- Guides the sliding mouthpipe of a brass horn and lets a collar pinch it at any setting. 1,500 a year.
- Distances count from the face at the player's end, where a shoulder on the pipe stops it.
- The pipe is 11.95 mm outside and reaches 96.5 mm in when home. It must slide freely when released, and pull right out.
- A fixed brass tube, 12 mm outside, enters from the far end and stops at 97 mm.
- The clamp collar has a 13.6 mm bore and is soldered round the first 9 mm. It is split on one side by 0.8 mm, and braced against sideways loads.
- Load: 25 N sideways on the mouthpiece, 102 mm outside the face with the pipe drawn 40 mm.
- Wet breath inside, hands outside.

One tube has to be a bearing along its length and a clamp at its end. Nickel silver slides well on the brass pipe and resists wet breath. It is turned to 13.5 mm outside, which leaves 0.05 mm for solder in the collar, and its bore is finished to 12.0 mm.

To grip, the bore must close by 0.05 mm, which takes π × 0.05 = 0.16 mm off its girth. A slit 0.8 mm wide has room for that. It is cut with a 20 mm saw to full depth over the collar's 9 mm, and runs out beyond it, so the sleeve can close under the whole collar.

The length is 100.5 mm. The last 4 mm are opened to 12.1 mm as a socket for the fixed tube. With the collar braced, the sideways push gives about 25 × 102 / 91 = 28 MPa clear of the slit.

The part in FreeCAD (millimetres):

```python
"""Sleeve, along Z toward the player: z = 0 is the end that the fixed tube enters, and the face that the brief counts from is at z = 100.5."""

import FreeCAD as App
import Part
from FreeCAD import Vector

GAP = 0.05
LAP = 4
TUBE_D = 12
FREE_BORE = 12
LEAD_IN = 0.2
OUTER_D = 13.5  # the nearest stock tube
SLEEVE_X, SLEEVE_END = 45.5, 146
SLIT, SLIT_L, SLIT_DEPTH, SAW_D = 0.8, 9, 2, 20  # sawn in the sleeve, long enough to close under the collar


def turned(*section):
    """A half section of (radius, z) points, revolved about Z."""
    points = [Vector(radius, 0, z) for radius, z in section]
    face = Part.Face(Part.makePolygon(points + points[:1]))
    return face.revolve(Vector(0, 0, 0), Vector(0, 0, 1), 360)


def sleeve(d, bore, length, rings, lead=0):
    """A tube with broken ends, fine turned rings at the given heights, and a lead-in at each mouth."""
    r, inside = d / 2, bore / 2
    grooves = [point for z in rings for point in ((r, z - 0.4), (r - 0.2, z), (r, z + 0.4))]
    return turned((inside + lead, 0), (r - 0.2, 0), (r, 0.2), *grooves, (r, length - 0.2), (r - 0.2, length), (inside + lead, length),
                  *[(inside, length - lead), (inside, lead)] * bool(lead))


def sleeve_blank():
    return sleeve(OUTER_D, FREE_BORE, SLEEVE_END - SLEEVE_X, [1.5], LEAD_IN)


socket = Part.makeCylinder(TUBE_D / 2 + GAP, LAP)  # the fixed tube's socket

saw_y = SLIT_DEPTH - (OUTER_D + SAW_D) / 2
saw_z = SLEEVE_END - SLEEVE_X - SLIT_L
saw = Part.makeCylinder(SAW_D / 2, SLIT, Vector(-SLIT / 2, saw_y, saw_z), Vector(1, 0, 0))
run_out = Part.makeBox(SLIT, SAW_D, 2 * SLIT_L, Vector(-SLIT / 2, saw_y - SAW_D / 2, saw_z))
slit = saw.fuse(run_out).removeSplitter()

result = sleeve_blank().cut(socket).cut(slit).removeSplitter()
Part.show(result)
```
